- Keeps a servo motor's copper winding off the iron of its slot.
- The slot, measured from the motor's axis: open side at 46.5 mm, with 0.3 mm corner radii; round bottom at 68 mm, radius 6.65 mm. Its flat sides each lean 10° from the middle line and widen outward. It is 8.3 mm wide at the open side, where the tips of the teeth close it to a mouth of 3 mm.
- The iron is 30 mm long, with stamped edges at both ends.
- A separate cap closes the open side. It laps inside this part.
- The winding sees a 200 V class supply and is tested at 1,400 V to the iron. Varnish fixes everything afterwards.
- A switch stops the motor when the winding reaches 130 °C.
- 54,000 a year.

The part has to insulate without taking much room from the copper. Polyester film 0.25 mm thick does that, and suits a winding that is switched off at 130 °C.

A steel-rule die cuts a plain rectangle, about 50 by 35 mm. It is then folded hot over a form of the slot's shape, so that it lies against the iron and doesn't spring into the winding's room.

It is 35 mm long, so 2.5 mm stands out at each end. That covers the stamped edges, and lengthens the path from copper to iron along the surface.

The legs begin at 46.8 mm from the axis, just past the slot's corner radii, so the film isn't pushed up over them. The open side stays free for the cap.

The model, in CadQuery:

```python
"""Slot liner."""

import math
import cadquery as cq

SLOTS = 18
SLOT_PITCH = 360 / SLOTS
TOOTH_W = 8
SLOT_X = (46.5, 68)
LINER_T, LINER_L = 0.25, 35


def tan(angle):
    return math.tan(math.radians(angle))


def slot_half(x, inset=0):
    """Half the width of the slot along +x, between teeth of even width."""
    return x * tan(SLOT_PITCH / 2) - (TOOTH_W / 2 + inset) / math.cos(math.radians(SLOT_PITCH / 2))


SLOT_SINE = math.sin(math.radians(SLOT_PITCH / 2))
SLOT_R = (SLOT_X[1] * SLOT_SINE - TOOTH_W / 2) / (1 + SLOT_SINE)  # the round bottom that touches both teeth
SHOULDER_R = 0.3
LINER_X = SLOT_X[0] + SHOULDER_R  # where the liner's legs begin


def slot_section(x0, inset=0):
    """The pear-shaped slot from x0 to its bottom, drawn in from the iron by inset."""
    r = SLOT_R - inset
    x1 = SLOT_X[1] - SLOT_R - r * SLOT_SINE
    return (
        cq.Workplane("XY")
        .moveTo(x0, -slot_half(x0, inset))
        .lineTo(x1, -slot_half(x1, inset))
        .threePointArc((SLOT_X[1] - inset, 0), (x1, slot_half(x1, inset)))
        .lineTo(x0, slot_half(x0, inset))
        .close()
    )


liner = (
    slot_section(LINER_X)
    .extrude(LINER_L / 2, both=True)
    .cut(slot_section(LINER_X - 1, LINER_T).extrude(LINER_L / 2, both=True))
)

result = liner
```
